A drone's camera pod tilts 90°, from level to straight down, driven by a servo of 15 mN·m through a link, and a spring has to load it one way so that gears and link show no play. It goes round a 6.5 mm collar on the tilt axis, in the 2.1 mm gap between the pod's side and a fixed wall. From that axis, x forward and z up, with the pod level, it can bear on a 1.2 mm peg on the pod at (−3.7, −3.8) and on the rear edge of a fixed rib at (5.3, 4.3); it should give at least 1.5 mN·m with the camera level and no more than 8 mN·m anywhere, so that the servo keeps nearly half its torque.

The gap is 2.1 mm wide, which rules out thick wire or many turns. A torsion spring of 0.4 mm spring steel with 3.25 turns takes 1.8 mm.

Its rate is 206,000 × 0.4⁴ / (10.8 × 7.6 × 3.25) = 19.8 N·mm per turn. Fitted with 35° of wind-up it gives 1.9 mN·m with the camera level; the pod's 90° brings it to 6.9 mN·m looking down. Both lie inside the limits. The model shows the spring so fitted, with the camera level. It must be coiled 35° more open, with 3.15 turns of 7.8 mm mean diameter; made to the model's shape, it would give no torque there.

Fitted, with the camera level, the coil's mean diameter is 7.6 mm, so its inside is 7.2 mm. Winding up by a quarter turn shrinks that to about 6.7 mm, which still clears the 6.5 mm collar.

Both legs are straight and leave the coil along its tangent, which keeps the bending simple. The one on the pod is 4 mm long and bears on the peg 2.6 mm out. The other is 7.5 mm long and leans on the rib at 5.5 mm. The spare length keeps them from slipping off.

The model, in CadQuery:

```python
"""Tilt spring, as fitted with the camera level. From the tilt axis x points forward and y up; z runs along the axis, outward from the pod's middle."""

import cadquery as cq

PLAY = 0.1
CAMERA_HALF = 13.2
COIL_WIRE = 0.4
COIL_R = 3.8
COIL_TURNS = 3.25
COIL_PITCH = 0.44
COIL_END = -15
COIL_LEGS = (4, 7.5)
COIL_START = COIL_END - 360 * COIL_TURNS


def coil_path():
    """The torsion spring's wire about the collar: the leg on the pod, the coils, the leg on the fixed rib."""
    helix = cq.Wire.makeHelix(COIL_PITCH, COIL_TURNS * COIL_PITCH, COIL_R)
    place = cq.Location((0, 0, CAMERA_HALF + COIL_WIRE / 2 + PLAY), (0, 0, 1), COIL_START)
    coils = helix.moved(place).Edges()[0]
    start, end = coils.positionAt(0), coils.positionAt(1)
    return [
        cq.Edge.makeLine(start - coils.tangentAt(0) * COIL_LEGS[0], start),
        coils,
        cq.Edge.makeLine(end, end + coils.tangentAt(1) * COIL_LEGS[1]),
    ]


path = coil_path()
result = (
    cq.Workplane(cq.Plane(origin=path[0].positionAt(0), normal=path[0].tangentAt(0)))
    .circle(COIL_WIRE / 2)
    .sweep(cq.Wire.assembleEdges(path), transition="transformed")
)
```
